Design the sleeve that passes a robot arm's whole load from its base shaft to a stand. Measure from the face that meets the stand's post. Four M4 screws come through the post on a 15 mm square and pull that face tight. From the other end enters a steel hexagon shaft, 10 mm across flats, which stops 0.5 mm short of the face; an M4 bolt crosses shaft and sleeve 10 mm from the face, square to two of the shaft's flats. The joint sees 16 N m of torque and about 24 N m of bending. A plastic housing, 38 mm round and cut to 29 mm between two flats, surrounds the sleeve and needs 3 mm of wall. A turning gearbox passes 24 mm from the face. The arm works indoors, and five sleeves are needed a year.

Bending decides the material. The sleeve tips about its edge, 18.5 mm from the far pair of screws, so each of those pulls 24,000 / (2 × 18.5) = 650 N. Threads 10 mm deep in 6061-T6 aluminium take that easily.

A 22 mm square bar fits the housing and needs no milling outside. It leaves 1.5 mm of metal outside the M4 threads and keeps the cross bolt's 4.2 mm hole clear of them. Sawn to 23.5 mm, it stops 0.5 mm before the gearbox.

The hexagon bore is broached right through, 10.04 mm across flats. Retaining compound fills the 0.04 mm, so the shaft doesn't rattle when the torque reverses. A cone at the shaft's end leads it in. The tapping holes run through as well, which gives the tap room for chips. The flats of the bore lie square to the cross hole, as the shaft's do.

CAD program (CadQuery, mm):

```python
"""Stub sleeve. Takes the arm's load from the roll shaft straight to the stand's post, past the plastic housing. z = 0 is the face that meets the post."""

import math

import cadquery as cq

HEX_PLAY = 0.04
ROLL_AF = 10
SLEEVE_AF, STAND_HOLES, STAND_THREAD = 22, 15, 10  # four M4 screws draw the end of the stand's post against the square sleeve
STUB_X = (-96, -44.5)
SOCKET_END = -68
STUB_BOLT_X = -58

length = STUB_X[1] - SOCKET_END

lead_in = cq.Solid.makeCone(
    (ROLL_AF + 2.2) / 2,
    (ROLL_AF - 0.2) / 2,
    1.2,
    pnt=cq.Vector(0, 0, length),
    dir=cq.Vector(0, 0, -1),
)

result = (
    cq.Workplane("XY")
    .rect(SLEEVE_AF, SLEEVE_AF)
    .polygon(6, (ROLL_AF + HEX_PLAY) / math.cos(math.pi / 6))
    .extrude(length)
    .cut(cq.Workplane(obj=lead_in))
    .faces("<Y")
    .workplane(origin=(0, 0, STUB_BOLT_X - SOCKET_END))
    .hole(4.2)
    .faces("<Z")
    .workplane(origin=(0, 0, 0))
    .rarray(STAND_HOLES, STAND_HOLES, 2, 2)
    .cboreHole(3.3, 4, STAND_THREAD)
)
```
